Operators stop, isolate and charge the robot from its rear face. This piece carries those controls; 200 a year.

Heights are from the floor, x from the centreline.

- Two posts stand at x ±190, with M5 threads at heights 68 and 138.
- The shell leaves an opening ±200 wide and up to 140 high. A shelf's underside lies at 167, and the shell's lower edge at 40.
- Controls for 22 mm holes: two stop buttons with 40 mm heads; a reset button, a key switch and a charging socket with 30 mm collars; and an isolator with a 44 mm square body behind.
- An insulating block, 130 x 30 mm, sits on the outside, centred at height 64, with M5 screws at x ±56. Its two live M8 studs, at x ±28, come through with 13 mm nuts and must not touch metal.

Stop buttons get struck by hand.

The panel takes blows on its buttons and has to stay clear of two live studs. I use 5 mm 6061, laser-cut and painted. It is stiff between the posts, and thick enough for the block's two M5 threads, so that no nuts are needed behind.

It measures 400 x 122 mm and stands from 42 to 164 mm high. So it reaches 24 mm up behind the opening's upper edge, and still clears the shelf by 3 mm.

All six controls sit in one row at height 103, in 22.3 mm holes. The stop buttons are outermost, at ±150, where a hand finds them without touching the rest. The others stand at ±45 and ±95. That is 50 mm apart, enough for the isolator's body next to a panel nut.

Around the studs I cut one window of 90 x 22 mm. The nuts, 15 mm over their corners, keep 3.5 mm from its edges.

The part in CadQuery (millimetres):

```python
"""Rear panel, seen from outside: y is up, with y = 0 at height 103, and z = 0 is the inner face, against the posts."""

import cadquery as cq


def four(x, y, about=(0, 0)):
    """The corners of a rectangle, from its half sizes."""
    return [(about[0] + sx * x, about[1] + sy * y) for sx in (1, -1) for sy in (-1, 1)]


def pair(x, y=0):
    return [(x, y), (-x, y)]


CLEAR = {3: 3.4, 4: 4.5, 5: 5.5, 6: 6.6, 8: 9}  # clearance holes
POST_X = 190
PANEL_SIZE = (400, 122)
PANEL_T = 5
PANEL_SCREWS = four(POST_X, 35)
BUTTON_HOLE, STOP_BUTTONS, ISOLATOR_AT, RESET_AT, RELEASE_AT, SERVICE_AT = 22.3, pair(150), (45, 0), (-45, 0), (-95, 0), (95, 0)
CHARGE_V = -39
CHARGE_WINDOW = (90, 22)
CHARGE_SCREWS = pair(56, CHARGE_V)

window = (
    cq.Workplane("XY", origin=(0, CHARGE_V, 0))
    .rect(*CHARGE_WINDOW)
    .extrude(PANEL_T)
    .edges("|Z")
    .fillet(8)
)

result = (
    cq.Workplane("XY")
    .rect(*PANEL_SIZE)
    .extrude(PANEL_T)
    .edges("|Z")
    .fillet(4)
    .cut(window)
    .faces(">Z")
    .workplane(origin=(0, 0, 0))
    .pushPoints(PANEL_SCREWS)
    .hole(CLEAR[5])
    .pushPoints(STOP_BUTTONS + [ISOLATOR_AT, RESET_AT, RELEASE_AT, SERVICE_AT])
    .hole(BUTTON_HOLE)
    .pushPoints(CHARGE_SCREWS)
    .hole(5)
)
```
